In a robot vacuum's brush drive, this gear sits on the motor's knurled 2.3 mm shaft and starts the reduction, running at about 7,300 rpm with peaks of 18 mN m. It meshes with an acetal wheel of 45 teeth, module 0.7, 20° pressure angle and a profile shift of -0.35, whose axis is 22.75 mm away and whose teeth lie from 7.8 to 12.3 mm in front of the motor's face; the shaft ends at 12 mm. The gearbox is closed but not sealed against fine dust, and 30,000 gears are needed a year.

The centre distance fixes the tooth count: 2 × 22.75 / 0.7 = 65, less 45, leaves 20. A shift of +0.35 answers the wheel's -0.35 and thickens the small gear's teeth at their roots.

The tooth force is only 18 / 7 = 2.6 N, so strength doesn't call for metal or glass filling. I mould it in plain PA6, which runs well against acetal. Gating on the face keeps the mark clear of the teeth.

It is 4 mm wide and stands from 8 to 12 mm, inside the wheel's width and flush with the shaft's end. The bore is 2.26 mm, so the knurled shaft presses in and needs no flat or screw. The gear is small enough to stay solid, without a recess in its face.

CAD program (build123d, mm):

```python
"""Brush pinion. Its axis is z; z = 0 is its end toward the motor, 8 mm in front of the motor's face, and +z points to the shaft's end."""

import math
from functools import cache
from build123d import *

DRAFT = 1
STEEP = 0.6
UNDRAFTED = 3
PRESS = 0.04
MODULE, SHIFT, BACKLASH, FACE = 0.7, 0.35, 0.12, 4.5
SMALL = 20


def polar(centre, radius, angle):
    return centre[0] + radius * math.cos(math.radians(angle)), centre[1] + radius * math.sin(math.radians(angle))


def closed(runs):
    """The face inside runs of one point or of three (an arc), joined by lines."""
    edges = []
    for run, following in zip(runs, runs[1:] + runs[:1]):
        if len(run) == 3:
            edges.append(Edge.make_three_point_arc(*run))
        if (Vector(run[-1]) - Vector(following[0])).length > 1e-5:
            edges.append(Edge.make_line(run[-1], following[0]))
    face = Face(Wire(edges))
    return face if face.normal_at().Z > 0 else -face


def outline(*corners):
    """A polygon; a corner's third number is its radius."""
    runs = []
    for before, corner, after in zip(corners[-1:] + corners[:-1], corners, corners[1:] + corners[:1]):
        at, radius = Vector(*corner[:2]), corner[2] if len(corner) > 2 else 0
        a, b = ((Vector(*p[:2]) - at).normalized() for p in (before, after))
        half = math.radians(a.get_angle(b)) / 2
        runs.append([at + a * radius / math.tan(half), at + (a + b).normalized() * radius * (1 / math.sin(half) - 1), at + b * radius / math.tan(half)] if radius else [at])
    return closed(runs)


def rect(u0, u1, v0, v1, radius=0):
    return outline((u0, v0, radius), (u1, v0, radius), (u1, v1, radius), (u0, v1, radius))


def patch(u, v, length, width, radius=0):
    return rect(u - length / 2, u + length / 2, v - width / 2, v + width / 2, radius)


def disc(u, v, d):
    return Face(Wire.make_circle(d / 2, Plane((u, v, 0))))


def discs(places, d):
    return [disc(*p[:2], d) for p in places]


def ring(u, v, outer, inner):
    return disc(u, v, outer) - disc(u, v, inner)


def prism(sketch, start, end, along="z", draft=None, nose=0, root=0):
    """The sketch, true at start, extruded to end, narrowing by its draft; nose rounds the end, and root flares the start. Sketches lie in (x, y), (y, z) or (x, z)."""
    plane = {"z": Plane.XY.offset(start), "x": Plane.YZ.offset(start), "y": Plane.XZ.offset(-start)}[along]
    way = Vector(*(float(along == k) for k in "xyz")) * math.copysign(1, end - start)
    height = abs(end - start)
    if draft is None:
        draft = 0 if height <= UNDRAFTED + 1e-6 else DRAFT if height <= 25 else STEEP
    solids = []
    for face in [f for s in (sketch if isinstance(sketch, list) else [sketch]) for f in s.faces()]:
        solid = extrude(plane * face, height, dir=way, mode=Mode.PRIVATE).solid()
        if draft:
            sides = [f for f in solid.faces() if abs(f.normal_at().dot(way)) < 0.5]
            solid = solid.draft(sides, Plane(plane.origin, z_dir=way), draft)
        if nose:
            solid = solid.fillet(nose, solid.faces().sort_by(Axis(plane.origin, way))[-1].edges())
        if root:
            ground = Solid.extrude(Plane(solid.faces().sort_by(Axis(plane.origin, way))[0]) * patch(0, 0, 1000, 1000), -way)
            standing = solid + ground
            solid = standing.fillet(root, sharp_edges(standing).group_by(Axis(plane.origin, way))[0]) - ground
        solids.append(solid)
    return solids[0] if len(solids) == 1 else solids


def pad(sketch, start, end, along="z", draft=None, nose=0, root=0):
    add(prism(sketch, start, end, along, draft, nose, root))


def pocket(sketch, start, end, along="z", draft=None, nose=0, root=0):
    add(prism(sketch, start, end, along, draft, nose, root), mode=Mode.SUBTRACT)


def sharp_edges(shape, inside=True):
    """The edges in which two faces meet in a sharp inside corner, or in an outside one."""
    sides = {}
    for face in shape.faces():
        for edge in face.edges():
            sides.setdefault(edge, []).append(face.normal_at(edge @ 0.5))
    return ShapeList(edge for edge, (one, *other) in sides.items() if other and one.cross(other[0]).dot(edge % 0.5) * (-1 if inside else 1) > 0.7)


def holes(places, d, start, end, along="z"):
    pocket(discs(places, d), start, end, along, 0)


@cache
def teeth(count):
    """Involute teeth, one of them on +x. Pinions are shifted out and their wheels in by as much."""
    shift = SHIFT if count <= SMALL else -SHIFT
    pressure, pitch = math.radians(20), MODULE * count / 2
    base, tip, root = pitch * math.cos(pressure), pitch + MODULE * (1 + shift), pitch - MODULE * (1.25 - shift)
    involute = lambda a: math.tan(a) - a
    thick = (MODULE * (math.pi / 2 + 2 * shift * math.tan(pressure)) - BACKLASH / 2) / (2 * pitch)
    half = lambda r: math.degrees(thick + involute(pressure) - involute(math.acos(min(base / r, 1))))
    foot = max(base, root)
    radii = (foot, (foot + tip) / 2, tip)
    runs = []
    for k in range(count):
        at = lambda r, s: polar((0, 0), r, 360 * k / count + s * half(r))
        runs += [[at(root, -1)], [at(r, -1) for r in radii], [at(r, 1) for r in radii[::-1]], [at(root, 1)]]
    return closed(runs)


def gear_blank(count, width=FACE, hub=9):
    pad(teeth(count), 0, width, draft=0)
    rim = MODULE * count - 6
    if rim > hub + 1.9:
        pocket(ring(0, 0, rim, hub), 0, width - 1.9)


with BuildPart() as gear:
    gear_blank(SMALL, 4)
    holes([(0, 0)], 2.3 - PRESS, 0, 4)

result = gear.part
```
